Rain must not creep under the hood that covers a mower's cameras. The hood stands on a flat metal floor; seal its lower edge.

- Outline of the hood's edge, from the middle of its front: half-widths of 68 mm at the front, 70 mm at 18.5 mm behind it, and 59 mm at the rear, 67 mm behind it. The floor has the same outline, with 2 mm corners.
- The hood's wall is 2.5 mm thick. At the front, the middle 127 mm of the edge belongs to a glued-in face, which is 2.1 mm thick and whose edge stands up to 0.2 mm higher.
- The hood goes on from the front: it slides back the last 8.4 mm along the camera lenses, with its edge at most 2.3 mm above the floor at the sides.
- Four bosses inside the hood, 6 mm across, bear on the floor and hold the edge 2 mm above it. They stand 15.5 mm back and 58.5 mm to each side, and 56.5 mm back and 47 mm to each side.
- The hood's rear edge bears a gate mark, which the seal must not foul.
- The screws are small, so the closing force must be low.
- Outdoors, hosed down, IP56. Yearly need: 60,000.

The gap is set by the bosses, not by the seal, so the seal only has to fill 2 mm reliably with little force. Closed-cell foam does that: it takes up no water, and it gives way far more easily than solid rubber.

It starts 3 mm thick and is squeezed by a third, which covers small errors in the hood's edge. Under the face at the front the gap is up to 2.2 mm, which still squeezes it by 27%. The frame is 3 mm wide, slightly more than the 2.5 mm wall above it, and stays well outside the bosses.

Its outline follows the hood's, except at the rear. There it stands 0.7 mm further in, clear of the gate mark, and still lies under 1.8 mm of the wall.

As a flat frame with one thickness, it is cut from sheet on a steel-rule die. Cutting it in one piece leaves no butt joint for water to find.

The sheet has a self-adhesive acrylic back, and the frame is stuck to the clean, dry floor before the hood goes on. As the hood slides back, its edge is at most 2.3 mm above the floor at the sides. There it squeezes the foam by at least 0.7 mm, and would drag a loose frame along. Stuck down, the foam gives way under the edge and stays in its place.

The model, in build123d:

```python
"""Pod gasket. The origin lies on the floor, 128.5 mm behind the middle of the hood's front; x runs to the rear."""

import math
from build123d import *

POD_X = (-128.5, -110, -61.5)
POD_WIDTH = [(68, 56, 270, 10), (70, 57, 272, 10), (59, 55, 250, 4)]    # at each POD_X: half width below, above, top, corner


def whole(half):
    """The corners (x, y, radius) of a symmetric outline, from those with y > 0, listed from the front."""
    return [(x, -y, r) for x, y, r in half] + half[::-1]


def outline(points, grow=0.0):
    """A face on the XY plane from anticlockwise corners (x, y, radius), moved outward by grow."""
    spots, runs = [Vector(p[0], p[1]) for p in points], []
    for k, point in enumerate(points):
        come, go = (spots[k] - spots[k - 1]).normalized(), (spots[(k + 1) % len(spots)] - spots[k]).normalized()
        turn = math.atan2(come.cross(go).Z, come.dot(go))
        out = Vector(come.Y + go.Y, -come.X - go.X).normalized()
        tip, way = spots[k] + out * (grow / math.cos(turn / 2)), math.copysign(1, turn)
        r = max(point[2] + way * grow, 0.8) if point[2:] and point[2] and abs(turn) > 1e-6 else 0
        reach = r * math.tan(abs(turn) / 2)
        runs.append((tip - come * reach, tip - out * (way * r * (1 / math.cos(turn / 2) - 1)), tip + go * reach) if r else (tip,))
    edges = []
    for run, after in zip(runs, runs[1:] + runs[:1]):
        edges += [Edge.make_three_point_arc(*run)] if len(run) > 1 else []
        edges += [Edge.make_line(run[-1], after[0])] if (run[-1] - after[0]).length > 1e-6 else []
    return Face(Wire(edges))


POD_SEAL_PLAN = whole([(POD_X[0], POD_WIDTH[0][0], 2), (POD_X[1], POD_WIDTH[1][0], 2), (POD_X[2] - 0.7, POD_WIDTH[2][0], 2)])    # at the rear it stands back from the hood's gate
POD_GASKET = (POD_SEAL_PLAN, 3, 3)           # closed-cell foam with a self-adhesive back, stuck to the floor


def flat_gasket(plan, width, thickness):
    with BuildPart() as gasket:
        extrude(outline(plan) - outline(plan, -width), thickness)
    return gasket.part


result = flat_gasket(*POD_GASKET)
```
